Job: clamp the inner bearing rings on a stage's drive screw, and stay put while the motor reverses at up to 4,200 rpm. Sizes in mm, measured from the face it presses on.
- Screw end: thread M6 x 0.75, available for 6. Beyond that the shaft drops to 4.76 for a coupling.
- It presses on a spacer 8.4 outside, 6.05 bore.
- It is tightened to 2 N m from the motor end, down a 30 bore. An opening in the housing's side gives access to it from across the shaft.
- The shaft thread must survive repeated locking and release.
- Axial pull: up to 2.8 kN when the motor stalls.
- Indoors; 400 a year.

A hexagon 12 mm across flats takes an ordinary socket, which passes easily down the 30 mm bore. A slotted round nut would need a special key. The nut is 6 mm long and uses all the thread there is.

For locking, an M3 cross hole runs from the middle of one flat to the thread. It takes a brass-tipped set screw, worked from the side opening; the soft tip spares the fine thread. A nylon insert would need extra length that the shaft does not offer.

I turn it from C45 hexagon bar, so the flats need no milling. Thread and bearing face are cut in one chucking; otherwise the face might not be square, and would then bend the shaft as it tightened. Both ends are chamfered to an 11.8 mm face, which still covers the whole spacer. Blackening keeps rust off.

The model, in CadQuery:

```python
"""Locknut. Clamps the inner rings, through the spacer, against the shoulder of the screw; a set screw locks it."""

import math

import cadquery as cq

THREAD_LEAD_IN = 0.2
THRUST_BORE = 6
LOCKNUT_L, LOCKNUT_FACE_D, LOCKNUT_CHAMFER = 6, 11.8, 1.5
LOCKNUT_FLATS = 12

bore_r = THRUST_BORE / 2
face_r = LOCKNUT_FACE_D / 2

hexagon = (
    cq.Workplane("XY")
    .polygon(6, LOCKNUT_FLATS / math.cos(math.pi / 6))
    .extrude(LOCKNUT_L)
)

# half section: chamfered outside, bore with a lead-in at both ends
nut = (
    cq.Workplane("XZ")
    .polyline(
        [
            (bore_r + THREAD_LEAD_IN, 0),
            (face_r, 0),
            (face_r + LOCKNUT_CHAMFER, LOCKNUT_CHAMFER),
            (face_r + LOCKNUT_CHAMFER, LOCKNUT_L - LOCKNUT_CHAMFER),
            (face_r, LOCKNUT_L),
            (bore_r + THREAD_LEAD_IN, LOCKNUT_L),
            (bore_r, LOCKNUT_L - THREAD_LEAD_IN),
            (bore_r, THREAD_LEAD_IN),
        ]
    )
    .close()
    .revolve(360, (0, 0, 0), (0, 1, 0))
    .intersect(hexagon)
)

# set screw, from one flat into the bore
nut = nut.copyWorkplane(
    cq.Workplane("ZX", origin=(0, LOCKNUT_FLATS / 2, LOCKNUT_L / 2))
).cskHole(3, 3 + 2 * THREAD_LEAD_IN, 90, depth=LOCKNUT_FLATS / 2)

result = nut
```
